The fixed blade of our wire stripper faces a sliding one and is a spare part, so customers will change it. With x from the pivot (head toward −x) and z from the handles' middle plane, its edge belongs at x = −54.5, up to z 18.

It is clamped between a cast wall and a guide plate by M3 screws at x/z −46.3/9.5 and −41.6/1.9. The same gap must let the sliding blade, 2.7 mm thick, run freely. That blade's bar passes below with its top at z = −1.2, and has a 1 mm radius where it meets the edge.

Behind the blade the wall offers two lugs, with faces at x = −42 (z 12.2 to 15.3) and −38.8 (z 5 to 7.4). A stalled tool pushes with 630 N toward them. Shut, the pair leaves holes of 1.3, 1.6, 1.9, 2.4, 3.0 and 3.6 mm at z 16.55, 14.45, 12.05, 9.25, 5.9 and 1.95. The sliding blade has its knife edges on the face toward the guide. We make 50,000 tools a year.

This blade also spaces the guide from the wall, so its thickness sets the slide's play: ground to 2.8 mm, it leaves the 2.7 mm blade 0.1 mm.

The cutting force should not rest on screw friction alone. Two back edges are ground to meet the lugs, at x = −42 above and −38.8 below. The screw holes are 3.4 mm, so a new blade can be pushed against the lugs before the screws are tightened.

The underside clears the sliding bar by 0.1 mm, and the front lower corner is cut away to pass the bar's root radius. The lugs set the blade only in x: left to its 3.4 mm holes it could also sit 0.2 mm low, and then it would foul the bar. So its height is set at each fitting, in our assembly and by the instructions packed with the spare blade: with the blade against the lugs, the pair is shut on a 3.6 mm drill shank in the largest notch, and both are pressed down until the bar rests on the casting beneath it, before the screws are tightened. This lines up the notches and keeps the 0.1 mm.

O1 tool steel is blanked, milled, drilled, hardened to 58 HRC and ground. The notches are half cones of 90°, with their knife edge on the flat face toward the guide and 0.65 mm of land between neighbours there.

CAD program (OpenSCAD, mm):

```openscad
// Fixed blade, drawn flat: x is the brief's x, y is the brief's z, and z runs through the thickness from the guide's side to the wall.

$fn = 96;
eps = 0.01;

HEAD_TOP = 18;
SCREWS = [[-46.3, 9.5], [-41.6, 1.9]]; // x and the brief's z
SETTING_HOLE = 3.4; // the blade is pushed onto the lugs, and set in height by a drill shank in the largest notch, before the screws are tightened
FIXED_T = 2.8;
CUT_LINE = -54.5;
FIXED_END = -38.8;
BAR_TOP = -1.2;
BAR_PLAY = 0.1;
BLADE_ROOT_R = 1;
NOTCHES = [1.3, 1.6, 1.9, 2.4, 3.0, 3.6]; // for standard conductors of 0.5 to 0.75, 1, 1.5, 2.5, 4 and 6 mm2
NOTCH_MARGIN = 0.8;
NOTCH_WEB = 0.65;
NOTCH_Z = [for (i = [0 : len(NOTCHES) - 1]) HEAD_TOP - NOTCH_MARGIN - sum_first(NOTCHES, i) - i * NOTCH_WEB - NOTCHES[i] / 2];
FIXED_BOTTOM = BAR_TOP + BAR_PLAY;
FIXED_BACK = -42;
// x, y and, for a rounded corner, its radius
FIXED_BLADE = [
    [CUT_LINE, BAR_TOP + BLADE_ROOT_R],
    [CUT_LINE + 1.5, FIXED_BOTTOM],
    [FIXED_END, FIXED_BOTTOM, 0.6],
    [FIXED_END, 8.5, 2],
    [FIXED_BACK, 11, 2],
    [FIXED_BACK, HEAD_TOP, 2],
    [CUT_LINE, HEAD_TOP]
];

// sum of the first n values
function sum_first(values, n) = n == 0 ? 0 : values[n - 1] + sum_first(values, n - 1);

function xy(c) = [c[0], c[1]];
function unit(v) = v / norm(v);

// arc of radius r, tangent to both sides of the corner p between a and b
function corner_arc(a, p, b, r) =
    let (
        u = unit(a - p),
        v = unit(b - p),
        half = acos(u * v) / 2,
        middle = unit(u + v),
        centre = p + middle * r / sin(half),
        facing = atan2(-middle[1], -middle[0]),
        sweep = (cross(p - a, b - p) > 0 ? 1 : -1) * (180 - 2 * half),
        steps = ceil($fn * abs(sweep) / 360)
    )
    [for (i = [0 : steps])
        let (t = facing + sweep * (i / steps - 0.5))
        centre + r * [cos(t), sin(t)]];

function rounded(corners) =
    let (n = len(corners))
    [for (i = [0 : n - 1])
        let (c = corners[i])
        each len(c) == 3
            ? corner_arc(xy(corners[(i + n - 1) % n]), xy(c), xy(corners[(i + 1) % n]), c[2])
            : [c]];

module screwed_plate(corners, thickness, hole) {
    difference() {
        linear_extrude(thickness)
            polygon(rounded(corners));
        for (p = SCREWS)
            translate([p[0], p[1], -eps])
                cylinder(d = hole, h = thickness + 2 * eps);
    }
}

// 45 degree countersink, d wide at the guide's side
module notch(d) {
    translate([0, 0, -eps])
        cylinder(r1 = d / 2 - eps, r2 = d / 2 + FIXED_T + eps, h = FIXED_T + 2 * eps);
}

difference() {
    screwed_plate(FIXED_BLADE, FIXED_T, SETTING_HOLE);
    for (i = [0 : len(NOTCHES) - 1])
        translate([CUT_LINE, NOTCH_Z[i], 0])
            notch(NOTCHES[i]);
}
```
